When a camera has been bolted into a drone from below, the hole in the belly must be faired over again, with the lens still looking out. Heights are from the ground. The opening is 168 mm long and about 104 mm wide at the outside, in a curved belly whose lowest line is at 202. The payload floor's underside is at 223, with a 64 mm port in the middle. Round it, on 60 x 136 mm, four M5 bolts clamp the floor through metal spacers 14 mm across and 16 mm high, which the cover should keep hold of. The payload's weight goes through bolts and spacers. That leaves only some 6 N of air pressure, plus dust and wet grass. Customers change payloads often. Yearly number: 150.

With so little load the cover can be a thin skin, but it has a curved face, a tall collar and four sockets in one piece. Nylon powder printing makes that without a tool, which suits 150 a year.

The skin is 1.2 mm thick and continues the belly's curve. Its outline follows the opening's inner edge, 0.6 mm inside it all round, which makes it 166.6 mm long and from 96 to 99 wide. A plain rectangle of 97 x 166.8 mm with 23 mm corners would leave four gaps up to about 4.5 mm wide, where grass and dust get in, while about 27 mm either side of the middle its ends would have next to no clearance.

A collar with a 64 mm bore and a 1.2 mm wall rises from the skin to 0.2 mm under the payload floor. It lines up with the floor's port and screens the bay from dust and grass round the lens. Four smaller collars, 17 mm outside and 14.2 in the bore, hold the spacers, which are bonded in. The bolts then don't squeeze the nylon, and the spacers come away with the cover instead of dropping in the grass.

CAD program (CadQuery, mm):

```python
"""Belly cover. It fairs the payload's opening; the camera looks out through its collar"""

import cadquery as cq
from math import atan2, cos, hypot, pi, radians, sin, sqrt, tan

HALF_SEAM = 0.075
PLAY = 0.2
PLY_THICK = 6
POD_WALL = 1.5
PRINT_WALL = 1.2
CROWN = tan(radians(3))  # draft on top and belly of the side-pulled halves
SPACER_D = 14
NOSE_Y, NOSE_Z, NOSE_SEAM, POD_END, POD_END_R, NECK_Z = -615, 302, -603, 485, 22, 410
POD = [(NOSE_Y, 0, NOSE_Z, NOSE_Z, NOSE_Z, 2, 2, 0), (NOSE_SEAM, 32, 270, 334, NOSE_Z, 2, 2, 0), (-535, 79, 227, 380, 302, 2.2, 2.2, 0),
       (-450, 102, 211, 413, 303, 2.3, 2.4, 0), (-350, 114, 204, 430, 306, 2.4, 2.6, 0), (-250, 118, 202, 434, 309, 2.4, 2.7, 0),
       (-150, 118, 202, 431, 311, 2.35, 2.9, 2), (-80, 117, 202, 431, 312, 2.3, 3.6, 9), (-35, 116, 202, 436, 312, 2.3, 5.5, 22),
       (0, 115, 202, 447, 312, 2.3, 9, 28), (30, 114, 202, 460, 312, 2.3, 12, 27), (62, 114, 202, 468, 312, 2.3, 13, 27),
       (110, 113, 202, 471, 312, 2.3, 13, 26), (280, 108, 202, 441, 312, 2.5, 9, 22), (360, 98, 226, 432, 328, 2.7, 6, 15),
       (430, 85, 272, 432, 352, 3, 3.8, 6), (POD_END + 5, 75, 300, 432, 368, 3.2, 3.2, 0)]
PAYLOAD_Y = 148
PAYLOAD_BAY = 168
PAYLOAD_SILL, SADDLE_R = 213, 10.5  # level of the opening's long edges, and its corners as seen from the side
CAMERA_PORT = 64
PAYLOAD_Z = 229
PAYLOAD_FLOOR = (94, 152)
PAYLOAD_BOLT = (30, 68)
SIDES = (1, -1)  # left, right


def spread(a, b, count):
    return [a + (b - a) * k / (count - 1) for k in range(count)]


def curve(points):
    return cq.Edge.makeSpline([cq.Vector(p) for p in points], parameters=list(range(len(points))))


def loop(*runs):
    """A closed wire. Each run is a smooth curve; straight lines join them."""
    edges = []
    for run, following in zip(runs, runs[1:] + runs[:1]):
        edges.append(curve(run))
        a, b = cq.Vector(run[-1]), cq.Vector(following[0])
        if (a - b).Length > 1e-6:
            edges.append(cq.Edge.makeLine(a, b))
    return cq.Wire.assembleEdges(edges)


def flipped(points):
    return [(-x, y) for x, y in reversed(points)]


def between(points, value, key=0):
    """The other coordinate of a polyline where coordinate key first has this value."""
    for a, b in zip(points, points[1:]):
        if min(a[key], b[key]) <= value <= max(a[key], b[key]) and a[key] != b[key]:
            return a[1 - key] + (b[1 - key] - a[1 - key]) * (value - a[key]) / (b[key] - a[key])
    raise ValueError(f"{value} lies outside the curve")


def faired(rows, at, scale=lambda v: v):
    """The row at a station, on curves that pass through the given rows and never overshoot them."""
    keys = [scale(r[0]) for r in rows]
    k = min(max(sum(key <= scale(at) for key in keys) - 1, 0), len(rows) - 2)
    h = keys[k + 1] - keys[k]
    t = (scale(at) - keys[k]) / h

    def slope(i, c):
        p, q = ((rows[j + 1][c] - rows[j][c]) / (keys[j + 1] - keys[j]) for j in (max(i - 1, 0), min(i, len(rows) - 2)))
        return 2 * p * q / (p + q) if p * q > 0 else 0

    return [(1 + 2 * t) * (1 - t) ** 2 * rows[k][c] + t * (1 - t) ** 2 * h * slope(k, c)
            + t * t * (3 - 2 * t) * rows[k + 1][c] + t * t * (t - 1) * h * slope(k + 1, c) for c in range(1, len(rows[0]))]


def pod_row(y):
    a, belly, top, *rest = faired(POD, y, lambda v: sqrt(v - NOSE_Y))
    edge = POD_END_R - sqrt(POD_END_R ** 2 - max(y - (POD_END - 17), 0) ** 2)
    return a - edge, belly + edge, top - edge, *rest


def hull(y):
    """The outside of one half of the drone's body, the pod, finely, from the belly to the top: (x, z)."""
    a, belly, top, mid, n_low, n_top, lean = pod_row(y)
    points = []
    for k in range(-80, 81):
        turn, high, n = abs(k) * pi / 160, *((top - mid, n_top) if k > 0 else (belly - mid, n_low))
        reach = (cos(turn) ** n + sin(turn) ** n) ** (-1 / n)
        rise = reach * sin(turn)
        neck = min(max(rise * high / (NECK_Z - mid), 0), 1)
        x = (a - lean * neck * neck * (3 - 2 * neck)) * reach * cos(turn)
        points.append((x, mid + rise * (high - CROWN * x * abs(rise) * (1 if k > 0 else -1))))
    return points


def contour(y, inset):
    """That half section, inset square to the surface."""
    here, fore, aft = (hull(y + d) for d in (0, -0.25, 0.25))
    points = []
    for k, (x, z) in enumerate(here):
        (x0, z0), (x1, z1) = here[max(k - 1, 0)], here[min(k + 1, len(here) - 1)]
        way = atan2(z1 - z0, x1 - x0)
        nx, nz = sin(way), -cos(way)
        slope = 2 * ((aft[k][0] - fore[k][0]) * nx + (aft[k][1] - fore[k][1]) * nz)
        depth = inset * hypot(1, slope)
        points.append((x - depth * nx + HALF_SEAM if 0 < k < len(here) - 1 else HALF_SEAM, z - depth * nz))
    return points


def crown(y, inset, half):
    """The section across the seam, along the belly, to half on each side: (x, z)."""
    side = contour(y, inset)
    run = [(x, between(side, max(x, HALF_SEAM))) for x in spread(0, half, 5)]
    return flipped(run[1:]) + run


def band(outside, inside, half):
    """A strip along that seam, between two insets."""
    across = lambda y, inset: [(x, y, z) for x, z in crown(y, inset, half)]
    wide = [y for y in POD_STATIONS if pod_row(y)[0] > half + 10]
    return cq.Solid.makeLoft([loop(across(y, outside), across(y, inside)[::-1]) for y in wide])


def graded(start, end, *steps):
    """Stations whose spacing changes gently through the given (y, step) pairs."""
    out = [start]
    while out[-1] < end:
        out.append(out[-1] + between(steps, max(min(out[-1], steps[-1][0]), steps[0][0])))
    over = (end - start) / (out[-1] - start)
    return [start + (y - start) * over for y in out]


def bay_outline(gap):
    """The payload opening's edge at the pod's inside face, seen from below, and so far within it."""
    reach = PAYLOAD_BAY / 2
    corner = [(reach - SADDLE_R * (1 - cos(t)), PAYLOAD_SILL - SADDLE_R * (1 - sin(t))) for t in spread(0.13, pi / 2, 9)]
    sill = [(-v, z) for v, z in corner] + [(v, PAYLOAD_SILL) for v in spread(SADDLE_R - reach, reach - SADDLE_R, 9)[1:-1]] + corner[::-1]
    edge = [(between(contour(PAYLOAD_Y + v, POD_WALL), z, 1), PAYLOAD_Y + v) for v, z in sill]
    run = []
    for (x0, y0), (x, y), (x1, y1) in zip(edge[:1] + edge, edge, edge[1:] + edge[-1:]):
        way = atan2(y1 - y0, x1 - x0)
        run.append((x - gap * sin(way), y + gap * cos(way)))
    runs = [run[:9], run[8:17], run[16:]]  # front corner, long side, rear corner
    return loop(*runs, *(flipped(r) for r in runs[::-1]))


POD_STATIONS = graded(NOSE_SEAM - 3, POD_END + 3, (-607, 4), (-480, 42), (-220, 48), (-60, 20), (60, 20), (200, 42), (380, 30), (470, 5), (490, 2.5))
PAYLOAD_BOLTS = [(sx * PAYLOAD_BOLT[0], PAYLOAD_Y + sy * PAYLOAD_BOLT[1]) for sy in SIDES for sx in SIDES]

half, floor = PAYLOAD_FLOOR[0] / 2 + 1.5, PAYLOAD_Z - PLY_THICK

collars = (
    cq.Workplane("XY", origin=(0, 0, floor - PLAY))
    .pushPoints([(0, PAYLOAD_Y)])
    .circle(CAMERA_PORT / 2 + PRINT_WALL)
    .pushPoints(PAYLOAD_BOLTS)
    .circle((SPACER_D + 3) / 2)
    .extrude(-25)
    .cut(cq.Workplane(obj=band(-12, 0.7, half + 2)))
)
opening = cq.Workplane("XY").add(bay_outline(0.6)).toPending().extrude(floor)
bores = (
    cq.Workplane("XY")
    .pushPoints([(0, PAYLOAD_Y)])
    .circle(CAMERA_PORT / 2)
    .pushPoints(PAYLOAD_BOLTS)
    .circle((SPACER_D + PLAY) / 2)
    .extrude(floor)
)
cover = (
    cq.Workplane(obj=band(0, PRINT_WALL, half + 2))
    .intersect(opening)
    .union(collars)
    .cut(bores)
)

result = cover
```
